- Last link of a 10 kg robot arm: it joins the final joint to the tool flange and houses a small circuit board. Datum: the joint housing's face, z = 0; angles from the joint's dowel.
- Joint output ring: face z = 34, 44 mm across; eight M4 on a 34 mm circle from 22.5°, 3 mm dowel on that circle. Gear 63 mm across up to z = 30.5; screw heads within 79 mm up to z = 12. A lip seal runs on a flat ring at z = 8.5, 82 mm across.
- Cable tube in the middle of the output ring: its flange is 23 mm across, up to z = 36.5. The board's harness comes through it.
- Tool flange: seats at z = 64, 102 mm across, 76 mm spigot 3 mm long; four M4 on an 89 mm circle from -22.5°, 4 mm dowel at 22.5°.
- Board: 72 mm across, 6 mm above its floor; four M2.5 on a 60 mm circle at 45, 112, 225 and 315°.
- M12 x 1 connector at 90° and M8 x 0.75 light at 270°, both at z = 53.
- 69 N m peak torque; IP54. A thousand a year.

Nearly every interface is round and on one axis, so I turn the body from 6061-T6 and mill the side ports. Anodising protects it.

A web splits it into two rooms. Below, a stepped pocket clears gear and screw heads, and a shallow pilot centres the output ring. Above, a 76 mm bore holds the board and takes the flange's spigot. The web is 6 mm thick under the M4 screws and 8 mm outside the pilot, where the board's threads sit.

The wall round the board is 13 mm thick. That gives the flange screws room and the connector 11.5 mm of thread behind its spot face. A groove at the bore's mouth holds an O-ring, squeezed from 1.5 to 1.15 mm by the flange.

Outside, the body tapers from 102 mm down to 84 mm at the joint. This leaves a 2 mm wide face for the lip seal.

The part in build123d (millimetres):

```python
"""Tool body."""

import math
from build123d import *

TOOL_REACH = 180
MODULE_SIZES = {  # shoulder, elbow, wrist
    "name": ("Shoulder", "Elbow", "Wrist"),
    # housing
    "band_r": (73, 57, 42),
    "band_w": (12, 11, 8),
    "face": (94, 74, 64),  # barrel's output face from the leg's axis
    "leg": (160, 128, 100),  # leg's output face from the barrel's axis
    "crown_r": (85, 65, 48),
    "crown_y": (0, 4, 4),
    "blend": (18, 15, 18),
    "wall": (8, 7, 5.5),
    "ring_depth": (22, 17, 15),  # bolt rings behind the faces
    "pilot_r": (56, 42.5, 31),
    # slanted cover
    "slant": (28, 29, 30),
    "slant_y": (48, 42, 31),  # where the slanted face crosses the barrel's axis
    "back_y": (100, 86, 74),
    "back_r": (61, 46, 34),
    "back_shift": (4, 4, 4),
    "cover_bulge": (3, 2.5, 2),
    # hub and cap of the link on the barrel
    "hub_r": (66, 50, 38),
    "cap_r": (62, 47.5, 36),
    "cap_seat": (87, 72, 57),
    "cap_h": (12, 9, 7),
    "web": (10, 8, 6),
    # strain-wave gear
    "gear_size": (32, 25, 17),
    "flange_t": (4, 4, 3),  # motor housing's flange
    "gear_flange_r": (69, 53.5, 39.5),
    "gear_r": (56.5, 43, 31.5),
    "spline_r": (50, 38, 26),
    "spline_w": (18, 14, 10),
    "pitch_r": (41, 32, 22),
    "race_r": (46, 35, 25.5),
    "race_w": (16, 13, 10),
    "output_r": (40, 30, 22),
    "output_z": (50, 42, 34),
    "flange_bolts": ((12, 6, 25), (10, 5, 20), (8, 4, 16)),  # count, thread, length
    "flange_bolt_r": (62.5, 48, 35.5),
    "link_bolts": ((8, 8, 20), (8, 6, 16), (8, 4, 12)),
    "link_bolt_r": (30, 23, 17),
    "dowel": ((6, 12), (5, 10), (3, 8)),
    "flange_dowel": ((6, 16), (5, 16), (3, 12)),
    # Reinforced output bearings: rollers of 6, 4.5 and 2.5 mm on circles of 92, 70 and 51 bear 40, 23 and 9 kN at rest, or 1840, 800 and 230 N m of tilt.
    # The worst tilt is a brake stop at full stretch: 460 N m at J1, 420 at J2 and 215 at J3.
    "tilt": (490, 220, 60),  # allowed in motion, N m
    # motor
    "can_r": (54, 41, 30.5),
    "stator_r": (47, 34, 25),
    "stator_length": (40, 34, 22),  # over the end windings
    "end_winding": (6, 4.5, 3.5),
    "rotor_r": (28.5, 21, 16.5),
    "bearing": (("6807", 35, 47, 7), ("6806", 30, 42, 7), ("6705", 25, 32, 4)),
    "shaft_bore_r": (14, 11.5, 9.5),
    "plate_screw": ((3, 16), (3, 16), (2.5, 12)),
    "motor_lead": (6, 4.5, 3.5),
    # brake, encoders and cable tube
    "brake_r": (40, 31, 25),
    "brake_w": (16, 12, 10.5),
    "brake_screw": ((4, 35), (3, 30), (2.5, 30)),
    "brake_screw_r": (36, 27.5, 22),
    "encoder_r": (32, 24.5, 19.5),
    "tube_bearing": (("6705", 25, 32, 4), ("6704", 20, 27, 4), ("6703", 17, 23, 4)),
    "tube_bore_r": (11, 8.5, 7.5),
    "tube_flange_r": (17, 14, 11.5),
    # drive set
    "ledge_y": (26, 23, 13),  # the two ledges that carry the heat spreader
    "ledge_r": (65, 46, 34),  # to their screws
    "ledge_w": (18, 18, 14),
    "board_r": (46, 46, 35),
    "plug_r": (39.5, 39.5, 31),  # to the power sockets
    "supply_angle": (134, 134, 128),
    "plug_h": (24, 24, 17),  # a power plug in its socket
    "pad": (((36, 14), 30), ((36, 14), 30), ((22, 9), 23)),  # size and middle of the pad under each bridge
    "power_wire": (4, 2.8, 2.8),  # the pair that feeds the module
    # ratings. Stretched out level with 10 kg, J2 carries 226 N m and J3 105: over the gears' life rating, within what motors and bridges give
    "torque": ((156, 420), (85, 200), (30, 69)),  # rated and peak, N m
    "speed": (100, 150, 180),
    "watts": (750, 500, 200),
    "brake_torque": (5, 2.5, 0.8),  # at the motor: three times what the load sends back through the gear, and under the gear's momentary peak, twice the repeated one
    "gear_grams": ((1400, 660, 15, 360, 130, 440), (670, 290, 8, 145, 78, 180), (320, 110, 3, 47, 38, 50)),  # outer and output ring, seal, splines, cam
    "motor_grams": ((1150, 310), (520, 105), (160, 29)),
    "brake_grams": (520, 230, 120),
}
LEAD_IN = 0.5
SLIP = 0.02
PRESS = 0.01
GAP = 0.5  # between a band and the link that turns beside it
BAND_T = 2
SPLINE_Z, BEARING_Z = 1, -4.5
RETAINER_GROOVE = (0.9, 0.5)
PILOT_DEPTH = 2
ENCODER_ROOM, ENCODER_FLOOR = 8, 5
FLOAT = 0.8  # end play of the brake disc and of the tube in its bearing
MOTOR_LEAD_ANGLE, BRAKE_LEAD_ANGLE = 90, 270
PROBE_LENGTH = 3.5
PROBE_DEPTH = 2.7
DRIVE_SHIFT = 3
BUS_CABLE = 3.5
STOP_CABLE = 2.5
STRAND_GAP = 0.2
STOP_PLUG_ANGLE, THERMISTOR_PLUG_ANGLE, BRAKE_PLUG_ANGLE = 168, 55, -39
COVER_SCREW_ANGLES = (0, 180)
COVER_SCREW_INSET = 7.5
CAP_SCREW_INSET = 4
TOOL_R, TOOL_TAPER, TOOL_BORE_R, TOOL_LID, TOOL_SCREW_R, TOOL_SCREW_ANGLE = 51, 18, 38, 10, 44.5, -22.5
TOOL_SEAM = (0.7, 0.4)  # width and depth of the line behind the taper
REGISTER_H = 6
TOOL_THREAD = 9
TOOL_GROOVE = (2, 1.15)
PORT_Z, PORT_SEAT, PORT = 53, 49.5, (12, 1, 18)  # thread, pitch and spot face of the socket
LAMP = (8, 0.75, 12)  # and of the status light, opposite it
LID_DOWEL, LID_DOWEL_ANGLE = (4, 10), 22.5
TOOL_BOARD_SCREW_R = 30
TOOL_BOARD_THREAD = 5.3
TOOL_BOARD_ANGLES = (45, 112, 225, 315)
THREADS = {2: (0.4, 2.4, 3.8, 1.5), 2.5: (0.45, 2.9, 4.5, 2), 3: (0.5, 3.4, 5.5, 2.5), 4: (0.7, 4.5, 7, 3), 5: (0.8, 5.5, 8.5, 4),
           6: (1, 6.6, 10, 5), 8: (1.25, 9, 13, 6)}


class Module:
    """One column of MODULE_SIZES, and the levels and places that follow from it."""

    def __init__(self, column):
        self.__dict__.update({key: row[column] for key, row in MODULE_SIZES.items()})
        self.flange_r = self.band_r - BAND_T
        self.journal_r, self.bearing_r, self.bearing_w = self.bearing[1] / 2, self.bearing[2] / 2, self.bearing[3]
        self.nose_r, self.rotor_seat_r = self.journal_r - 0.5, self.journal_r + 1.25
        self.groove_r = self.journal_r - RETAINER_GROOVE[1]
        self.wall_z = BEARING_Z - self.bearing_w
        self.stator_z = self.wall_z - 1
        self.stator_end = self.stator_z - self.stator_length
        self.stack_z, self.stack_end = self.stator_z - self.end_winding, self.stator_end + self.end_winding
        self.rear_bearing_z = self.stator_end - 1
        self.can_end = self.rear_bearing_z - 2
        self.brake_z = self.rear_bearing_z - self.bearing_w - 3
        self.plate_end = self.brake_z - 1
        self.brake_end = self.brake_z - self.brake_w
        self.floor_z = self.brake_end - ENCODER_ROOM
        self.end = self.floor_z - ENCODER_FLOOR
        self.wave_z = self.flange_t - 1
        self.wave_top = SPLINE_Z + self.spline_w - 2
        self.race_z = self.output_z - self.race_w
        self.tube_seat_r = self.tube_bearing[1] / 2
        self.tube_r = self.tube_seat_r + 0.5
        self.tip_r, self.tip_z = self.nose_r - 1, self.race_z - FLOAT
        self.inner_seal_z = self.race_z - 1.5
        self.tube_bearing_z = self.floor_z - self.tube_bearing[3]
        self.ring_foot = self.floor_z + FLOAT
        self.harness_w = 2 * self.power_wire + BUS_CABLE + STOP_CABLE + 4 * STRAND_GAP
        self.lead_r = (self.can_r + self.stator_r) / 2
        self.probe_r = self.lead_r - self.motor_lead / 2
        self.probe_hole, self.probe_z = polar(self.probe_r, MOTOR_LEAD_ANGLE), self.stator_end + PROBE_DEPTH - PROBE_LENGTH
        self.reader_r = self.encoder_r - 4
        self.web_z = self.output_z + self.web
        self.skirt_z = self.band_w + GAP
        self.skirt_r = self.gear_flange_r + 0.5
        self.heads_z = self.band_w + self.flange_bolts[1] + 1.5
        self.pocket_r = self.gear_r + 2.5
        self.drive = Plane((-DRIVE_SHIFT, self.ledge_y, 0), x_dir=(1, 0, 0), z_dir=(0, 1, 0)).location
        self.ledge_holes = circle(self.ledge_r, 2, 90)
        self.leg_face = Plane((self.leg, 0, 0), x_dir=(0, 1, 0), z_dir=(1, 0, 0)).location
        self.barrel_face = Plane((0, -self.face, 0), x_dir=(-1, 0, 0), z_dir=(0, -1, 0)).location
        # The barrel is an ellipsoid, so the slanted mouth is an ellipse.
        self.barrel_half = (self.face + self.crown_y) / math.sqrt(1 - (self.band_r / self.crown_r) ** 2)
        c, s = math.cos(math.radians(self.slant)), math.sin(math.radians(self.slant))
        off = (self.slant_y - self.crown_y) / self.barrel_half
        square = (c / self.crown_r) ** 2 + (s / self.barrel_half) ** 2
        shift = -s * off / self.barrel_half / square
        size = 1 - off ** 2 + square * shift ** 2
        self.mouth_size = (math.sqrt(size / square), self.crown_r * math.sqrt(size))
        self.mouth = Plane((shift * c, self.slant_y + shift * s, 0), x_dir=(c, s, 0), z_dir=(-s, c, 0)).location
        self.cover_screws = [(round((self.mouth_size[0] - COVER_SCREW_INSET) * math.cos(math.radians(a)), 1),
                              round((self.mouth_size[1] - COVER_SCREW_INSET) * math.sin(math.radians(a)), 1)) for a in COVER_SCREW_ANGLES]
        self.flange_holes = circle(self.flange_bolt_r, self.flange_bolts[0])
        self.keeper_holes = circle(self.flange_bolt_r, 2, 180 / self.flange_bolts[0])
        self.flange_pins = [polar(self.flange_bolt_r, -180 / self.flange_bolts[0]), polar(self.flange_bolt_r, 180 - 540 / self.flange_bolts[0])]  # uneven: one way only
        self.pin_z = self.band_w - 1 - self.flange_dowel[1]
        self.slot_angle = 180 - 360 / self.flange_bolts[0]  # of the line through both dowels
        self.link_holes = circle(self.link_bolt_r, self.link_bolts[0], 180 / self.link_bolts[0])
        self.dowel_hole = (self.link_bolt_r, 0)
        self.plate_holes = circle(self.lead_r, 4, 45)
        self.brake_holes = circle(self.brake_screw_r, 3)
        self.reader_holes = circle(self.reader_r, 2)
        self.reader_plug = polar(self.reader_r, BRAKE_LEAD_ANGLE)
        self.cap_holes = circle(self.cap_r - CAP_SCREW_INSET, 2, 90)
        # Sockets on the power board; each has its twin across the X axis.
        self.supply_plug, self.motor_plug = polar(self.plug_r, self.supply_angle), polar(self.plug_r, 90)
        self.stop_plug, self.thermistor_plug, self.brake_plug = (polar(self.board_r - 4.5, a) for a in (STOP_PLUG_ANGLE, THERMISTOR_PLUG_ANGLE, BRAKE_PLUG_ANGLE))


def polar(r, angle):
    return r * math.cos(math.radians(angle)), r * math.sin(math.radians(angle))


def circle(r, count, start=0):
    return [polar(r, start + k * 360 / count) for k in range(count)]


SHOULDER, ELBOW, WRIST = MODULES = [Module(column) for column in range(3)]
TOOL_FACE_Z = TOOL_REACH - WRIST.leg
TOOL_LID_Z = TOOL_FACE_Z - REGISTER_H - TOOL_LID
TOOL_SEAM_Z = WRIST.skirt_z + TOOL_TAPER + 2
TOOL_SCREWS = circle(TOOL_SCREW_R, 4, TOOL_SCREW_ANGLE)
TOOL_BOARD_HOLES = [polar(TOOL_BOARD_SCREW_R, a) for a in TOOL_BOARD_ANGLES]
LID_PIN = polar(TOOL_SCREW_R, LID_DOWEL_ANGLE)
PORT_FACE = Plane((0, PORT_SEAT, PORT_Z), x_dir=(1, 0, 0), z_dir=(0, 1, 0)).location
LAMP_FACE = Rot(0, 0, 180) * PORT_FACE


def chamfered(profile):
    """The points of a half section; a third number chamfers that corner."""
    points = []
    for before, (r, z, *size), after in zip(profile[-1:] + profile, profile, profile[1:] + profile[:1]):
        for other in (before, after) if size else ():
            step = size[0] / math.dist((r, z), other[:2])
            points.append((r + (other[0] - r) * step, z + (other[1] - z) * step))
        if not size:
            points.append((r, z))
    return points


def half_section(profile):
    with BuildSketch(Plane.XZ) as sketch:
        with BuildLine():
            Polyline(chamfered(profile), close=True)
        make_face()
    return sketch.sketch


def ring(inner, outer, bottom, top):
    return [(inner, bottom), (outer, bottom), (outer, top), (inner, top)]


def holes(points, diameter, start, end, place=Location(), mode=Mode.SUBTRACT):
    """Round holes along Z of place, between two levels."""
    with Locations(*[place * Pos(x, y, (start + end) / 2) for x, y in points]):
        Cylinder(diameter / 2, abs(end - start), mode=mode)


def tap_drill(size):
    return round(size - THREADS[size][0], 2 if size < 3 else 1)


def drill_depth(size, depth):
    return depth + 2 * THREADS[size][0]


def tapped(points, size, start, depth, place=Location()):
    """Blind threads; a negative depth runs toward -Z."""
    holes(points, size, start, start + depth, place)
    holes(points, tap_drill(size), start, start + math.copysign(drill_depth(size, abs(depth)), depth), place)


def reamed(points, size, start, depth, place=Location()):
    """Blind holes for pins; the drill goes a little deeper than the reamer."""
    holes(points, size, start, start + depth, place)
    holes(points, round(size - 0.2, 1), start, start + depth + math.copysign(0.6, depth), place)


def gear_pocket(m, stock=0):
    """Room for the gear and the heads of its screws, the pilot for the output ring, and the way for the harness."""
    floor, way_r = m.output_z - PILOT_DEPTH, m.tube_flange_r + 1
    if stock:
        return [(0, m.skirt_z - stock - 1), (m.pocket_r + 1, m.skirt_z - stock - 1), (m.pocket_r - stock, floor - stock, 2), (0, floor - stock)]
    return [(0, m.skirt_z), (m.skirt_r, m.skirt_z), (m.skirt_r, m.heads_z), (m.pocket_r + 1, m.heads_z), (m.pocket_r + 1, floor), (m.output_r + SLIP, floor, LEAD_IN),
            (m.output_r + SLIP, m.output_z), (way_r, m.output_z), (way_r, m.web_z + 3), (0, m.web_z + 3)]


def tool_body_profile():
    m = WRIST
    pocket, groove_r, groove_z = gear_pocket(m)[1:-2], TOOL_BORE_R + TOOL_GROOVE[0], TOOL_LID_Z - TOOL_GROOVE[1]
    return [*pocket, (pocket[-1][0], m.web_z), (TOOL_BORE_R, m.web_z), (TOOL_BORE_R, groove_z, 0.3), (groove_r, groove_z), (groove_r, TOOL_LID_Z), (TOOL_R, TOOL_LID_Z, 0.3),
            (TOOL_R, m.skirt_z + TOOL_TAPER), (TOOL_R - 2, m.skirt_z + TOOL_TAPER - 7), (m.band_r + 1, m.skirt_z + 2.5), (m.band_r, m.skirt_z)]


m = WRIST
with BuildPart() as body:
    revolve(half_section(tool_body_profile()), Axis.Z)
    revolve(half_section(ring(TOOL_R - TOOL_SEAM[1], TOOL_R + 1, TOOL_SEAM_Z, TOOL_SEAM_Z + TOOL_SEAM[0])), Axis.Z, mode=Mode.SUBTRACT)
    holes(m.link_holes, THREADS[m.link_bolts[1]][1], m.output_z, m.web_z)
    holes([m.dowel_hole], m.dowel[0] + 0.02, m.output_z, m.web_z)
    tapped(TOOL_SCREWS, 4, TOOL_LID_Z, -TOOL_THREAD)
    reamed([LID_PIN], LID_DOWEL[0] - 2 * PRESS, TOOL_LID_Z, -LID_DOWEL[1] / 2)
    tapped(TOOL_BOARD_HOLES, 2.5, m.web_z, -TOOL_BOARD_THREAD)
    for face, (thread, _, seat) in ((PORT_FACE, PORT), (LAMP_FACE, LAMP)):
        holes([(0, 0)], seat, 0, 3, face)
        holes([(0, 0)], thread, 0, TOOL_BORE_R - PORT_SEAT - 2, face)

result = body.part
```
